This shaft takes a micro servo's torque from the last pinion to the horn. Z 0 is the underside of its gear; sizes in mm.

- Pinion: module 0.3, 11 teeth, 22.5°, shift +0.35, at 6.15 centres, Z −0.2 to 3.7
- Bronze bush, bore 5.0: Z 3.8 to 6.3
- Ball bearing, bore 2: Z −7.6 to −5.1
- Potentiometer: 1.76 D bore, flat 0.53 from the axis, on the pinion's side at mid-travel, from Z −7.8 down; no play allowed
- Wheel on the pinion's axis: radius 4.74, Z −2.4 to −0.2
- Stop posts: outside radius 3.6, Z −5.1 to −0.2, to be met 95° either side of the direction away from the pinion; case wall at radius 4.8
- Horn: 25-tooth bore for a 5 mm spline, hub 3 deep, above Z 7.1, M2.5 screw

Stall is 1.08 N m, with 108 N sideways at the horn and 124 N at the ball bearing. We make 30,000 a year.

Gear, spline, stop lug and D-shaped tip all have to keep their angles to each other. Metal injection moulding forms them in one piece, and 30,000 a year carries the tool. Stainless 420 hardens to 54 HRC for the teeth. The M2.5 thread is cut before hardening, and the journals are ground after it.

The ratio follows from the centres: 2 × 6.15 / 0.3 − 11 = 30 teeth, 3.6 mm wide.

The neighbouring wheel leaves 6.15 − 4.74 = 1.41 mm beside the axis, so the stub under the gear is 2.6 mm thick. With 124 N at the ball bearing it bends under 124 × 6.35 = 787 N mm, or about 460 MPa, and a 0.3 mm fillet eases its root.

The lug is a 1.2 mm web between stub and gear, 4.65 mm in radius, so it reaches 1.05 mm over the posts. The tip is 1.8 mm across, 0.04 mm tight in the potentiometer. The upper journal is 4.985 mm.

The part in build123d (millimetres):

```python
"""Output shaft. Origin under the gear. With stock: the moulded blank, larger on its journals and not yet drilled."""

import math
from build123d import *

LENGTH = 23
DRAFT = 0.5
MESHES = [(0.15, 9, 61), (0.2, 12, 44), (0.2, 10, 46), (0.3, 11, 30)]
FORMS = [(20, 0.5, 0.85, 1), (20, 0.6, 0.8, 1.05), (22.5, 0.35, 0.9, 1.05), (22.5, 0.35, 0.95, 1)]  # contact ratios 1.32 to 1.37
BACKLASH, TIP_GAP = (0.04, 0.04, 0.03, 0.025), 0.25  # in mm for each mesh, and the tip clearance in modules
WHEEL_FACE = (0.6, 0.8, 2.2, 3.6)
PINION_FACE = (1.2, 1.85, 2.55, 3.9)
OUTPUT_BUSH = (6.6, 2.5)
BUSH_PROUD = 0.1
SHIM, SHIM_PLAY = (1.55, 2, 0.1), 0.05  # bore, outside and thickness
END_PLAY = 0.1
GEAR_GAP = 0.2
DECK_Z = 14.8
GEAR1_Z = DECK_Z + BUSH_PROUD
SHIM_Z = GEAR1_Z + WHEEL_FACE[0] + PINION_FACE[1] + SHIM_PLAY
GEAR3_Z = SHIM_Z + SHIM[2]
OUT_GEAR_Z = GEAR3_Z + WHEEL_FACE[2] + GEAR_GAP
SEAT_Z = GEAR3_Z + WHEEL_FACE[2] + PINION_FACE[3] + END_PLAY  # underside of the output bush and the lid bush
SPLINE_D, SPLINE_ROOT, SPLINE_TEETH, SPLINE_LAND, SPLINE_TOP, SPLINE_EDGE = 4.95, 4.4, 25, 0.2, 30.2, (0.4, 0.6)
HORN_THREAD, HORN_SINK = 2.5, 2.9
HORN_DEPTH = 4
HORN_DRILL = 2.05
HORN_DRILL_DEPTH = 5.4
JOURNAL_D, JOURNAL_PLAY = 5, 0.015  # runs in the bronze output bush
LOWER_BEARING = (2, 7, 2.5)  # MR72: bore, outside, width
SHOULDER_D, STUB_D, STUB_ROOT, JOURNAL_EDGE, END_FLOAT = 6, 2.6, 0.3, 0.15, 0.08
KEY_D = 1.8
KEY_FLAT = 0.55
KEY_L = 2.2
LOWER_BEARING_Z = DECK_Z - LOWER_BEARING[2]
LUG_T = 1.2
LUG_R = 4.65
LUG_GAP = 0.2
HANGING = (Align.CENTER, Align.CENTER, Align.MAX)


def level(z):
    return Plane.XY.offset(z)


def lean(height):
    return height * math.tan(math.radians(DRAFT))


def teeth(module, count, pressure_angle, shift, addendum, mate_addendum, backlash, turn=0.0):
    """Involute spur gear in plan, with a tooth centred on +X before it is turned. Each root is one arc, tangent to both flanks."""
    angle, step = math.radians(pressure_angle), 2 * math.pi / count
    pitch_r = module * count / 2
    base_r, tip_r, root_r = pitch_r * math.cos(angle), pitch_r + module * (addendum + shift), pitch_r - module * (mate_addendum + TIP_GAP - shift)

    def roll(r):
        return math.acos(min(1, base_r / r))

    def half_tooth(r):
        return (math.pi / 2 + 2 * shift * math.tan(angle) - backlash / 2 / module) / count + math.tan(angle) - angle - math.tan(roll(r)) + roll(r)

    def polar(r, a):
        return r * math.cos(a), r * math.sin(a)

    foot_r = pitch_r
    for _ in range(12):  # the radius at which flank and root meet
        half_gap = step / 2 - half_tooth(foot_r)
        foot_r = (root_r + foot_r * math.sin(half_gap) * math.tan(math.pi / 4 - (half_gap + roll(foot_r)) / 2)) / math.cos(half_gap)
    flank = [foot_r + (tip_r - foot_r) * (k / 5) ** 1.5 for k in range(6)]
    foot, tip = half_tooth(foot_r), half_tooth(tip_r)
    with BuildSketch() as plan:
        with BuildLine():
            for k in range(count):
                a = k * step + math.radians(turn)
                for side in (-1, 1):
                    Spline([polar(r, a + side * half_tooth(r)) for r in flank])
                ThreePointArc(polar(tip_r, a - tip), polar(tip_r, a), polar(tip_r, a + tip))
                ThreePointArc(polar(foot_r, a + foot), polar(root_r, a + step / 2), polar(foot_r, a + step - foot))
        make_face()
    return plan.sketch


def wheel(mesh):
    (module, _, count), (angle, shift, pinion_tip, wheel_tip) = MESHES[mesh], FORMS[mesh]
    return teeth(module, count, angle, -shift, wheel_tip, pinion_tip, BACKLASH[mesh])


def key_section(press=0.0):
    """The D that couples output shaft and potentiometer."""
    with BuildSketch() as plan:
        Circle((KEY_D - press) / 2)
        with Locations((KEY_FLAT - press / 2, 0)):
            Rectangle(KEY_D, KEY_D, align=(Align.MIN, Align.CENTER), mode=Mode.SUBTRACT)
    return plan.sketch


stock = 0.0

top, seat, deck, end = (z - OUT_GEAR_Z for z in (SPLINE_TOP, SEAT_Z - END_FLOAT, DECK_Z, LOWER_BEARING_Z))
spline_z = seat + END_FLOAT + OUTPUT_BUSH[1] + END_PLAY
land, pitch = math.degrees(SPLINE_LAND / SPLINE_D), 360 / SPLINE_TEETH
with BuildPart() as shaft:
    with BuildSketch(level(spline_z)):
        Polygon(*[Vector(d / 2, 0).rotate(Axis.Z, k * pitch + a) for k in range(SPLINE_TEETH) for d, a in ((SPLINE_D, -land), (SPLINE_D, land), (SPLINE_ROOT, pitch / 2))], align=None)
    extrude(amount=top - spline_z)
    with BuildSketch(Plane.XZ):  # the tip's chamfer
        wide, high = SPLINE_EDGE
        Polygon((SPLINE_D / 2 - wide, top), (SPLINE_D / 2 + wide, top - 2 * high), (SPLINE_D / 2 + wide, top), align=None)
    revolve(axis=Axis.Z, mode=Mode.SUBTRACT)
    with BuildSketch(Plane.XZ) as profile:  # journals, shoulder and stub
        lower, upper = LOWER_BEARING[0] / 2 + stock, (JOURNAL_D - JOURNAL_PLAY) / 2 + stock
        Polygon((0, end), (KEY_D / 2, end), (lower, end + JOURNAL_EDGE), (lower, deck), (STUB_D / 2 - lean(-deck), deck), (STUB_D / 2, 0), (SHOULDER_D / 2, 0), (SHOULDER_D / 2, seat),
                (upper, seat), (upper, spline_z), (0, spline_z), align=None)
        fillet(profile.vertices().sort_by_distance((STUB_D / 2, 0))[0], STUB_ROOT)
    revolve(axis=Axis.Z)
    extrude(wheel(3), amount=WHEEL_FACE[3])
    extrude(level(end) * key_section(), amount=-KEY_L)  # tip for the potentiometer
    chamfer(shaft.edges().group_by(Axis.Z)[0], JOURNAL_EDGE)
    with BuildSketch(level(deck + LUG_GAP)):  # stop lug, a web between stub and wheel
        Circle(LUG_R)
        Rectangle(LENGTH, LUG_T, align=(Align.MAX, Align.CENTER), mode=Mode.INTERSECT)
    extrude(amount=-deck - LUG_GAP, taper=-DRAFT)
    if not stock:
        with Locations((0, 0, top)):
            CounterSinkHole(HORN_THREAD / 2, HORN_SINK / 2, HORN_DEPTH, 90)
            Cylinder(HORN_DRILL / 2, HORN_DRILL_DEPTH, align=HANGING, mode=Mode.SUBTRACT)

result = shaft.part
```
